Pairs of these wheels press a rubber track to the ground, one on each side of its guide horns.

- Datum: the face toward the horns, z outward, in mm.
- Rolling diameter 130; the belt needs a tread 35 wide.
- Horns pass 3 from the datum face.
- Bearing: sealed, double-row, with C3 play, 20 × 47 × 20.6, at z 6 to 26.6, on a fixed axle; it goes into the wheel from the datum side. The outer ring turns with the wheel.
- A 28 diameter washer and a screw head on the axle's end reach z 33.5.
- A flat 56 diameter cap with four M4 screws on a 46 circle closes the outer end.
- Nothing, cap and screws included, beyond z 50.
- Load 1 kN radial at 210 rpm, in grit and water.
- 1,200 a year, twelve to a robot.

With twelve on each robot, weight counts, so the wheel is turned from 6061-T6. At 1,200 a year turning needs no casting tool, and the bearing seat comes from the same machine.

Both faces are dished. What remains is a 7 mm rim under the tread, a web from z 26 that is 5 mm thick, and 7 mm next to the rim, and a 62 mm hub.

The outer ring turns against a steady load and would creep in a loose seat, so the seat is 0.025 mm under the bearing's 47 mm. A shoulder at z 26.6 stops the bearing, and a groove at z 4.15 to 6 takes a circlip on the entry side.

Beyond the bearing a 32 mm bore clears the 28 mm washer. The hub ends at z 41, 7.5 mm past the screw head. With a 3 mm cap and low screw heads the end is at about 46. The M4 threads are 8.5 mm deep, with 5 mm of metal toward the bore.

CAD program (CadQuery, mm):

```python
"""Road wheel."""

import cadquery as cq

ROAD_WHEEL_D = 130
DISC_W = 35
HUB_H = 41
HUB_D = 62
WEB_Z = 31
BACK_DEPTH = 26
RIM_W = 7
CAP_PCD = 46
WHEEL_BEARINGS = {"3204": (20, 47, 49.5, 1.85), "3205": (25, 52, 55, 2.15)}  # double-row: bore, outside, and the circlip's groove
BEARING_AT, BEARING_W, WHEEL_FIT = 6, 20.6, 0.025  # from a disc's inner face; an N7 seat, which grips to 65 C and leaves a C3 bearing its play
PITCH = {3: 0.5, 4: 0.7, 5: 0.8, 6: 1, 8: 1.25, 10: 1.5, 12: 1.5}  # M12 is a fine thread


def turned(corners):
    """A round piece whose half section runs through corners (diameter, z) or (diameter, z, chamfer)."""
    spots, points = [cq.Vector(c[0] / 2, c[1]) for c in corners], []
    for k, (corner, spot) in enumerate(zip(corners, spots)):
        neighbours = (spots[k - 1], spots[(k + 1) % len(spots)])
        points += [spot + (n - spot).normalized() * corner[2] for n in neighbours] if len(corner) > 2 else [spot]
    return cq.Workplane("XZ").polyline([(p.x, p.y) for p in points]).close().revolve(360, (0, 0, 0), (0, 1, 0))


def groove(d, root, start, width):
    return [(d, start), (root, start), (root, start + width), (d, start + width)]


def tapped(body, d, pcd, depth):
    """Four blind threads in the top face, with their core drilled two pitches deeper."""
    for size, deep in ((d, depth), (round(d - PITCH[d], 1), depth + 2 * PITCH[d])):
        body = body.faces(">Z").workplane(origin=(0, 0, 0)).polarArray(pcd / 2, 45, 360, 4).hole(size, deep)
    return body


d = ROAD_WHEEL_D
kind = "3204"

bore, outside, groove_d, groove_w = WHEEL_BEARINGS[kind]
rim, seat, floor = d - 2 * RIM_W, outside - WHEEL_FIT, BEARING_AT + BEARING_W

part = turned([
    (seat, 0, 0.6), (d, 0, 1.5), (d, DISC_W, 1.5), (HUB_D, DISC_W), (HUB_D, HUB_H, 2), (bore + 12, HUB_H, 0.5),
    (bore + 12, floor + 1.5), (outside - 6, floor + 1.5), (outside - 6, floor), (seat, floor),
    *groove(seat, groove_d, BEARING_AT, -groove_w),
])
part = part.cut(turned([(HUB_D, WEB_Z), (rim - 10, WEB_Z), (rim - 10, WEB_Z + 2), (rim, WEB_Z + 2), (rim, DISC_W), (HUB_D, DISC_W)]))
part = part.cut(turned([(HUB_D, 0), (rim, 0), (rim, BACK_DEPTH), (HUB_D, BACK_DEPTH)]))

result = tapped(part, 4, CAP_PCD, 8.5)
```
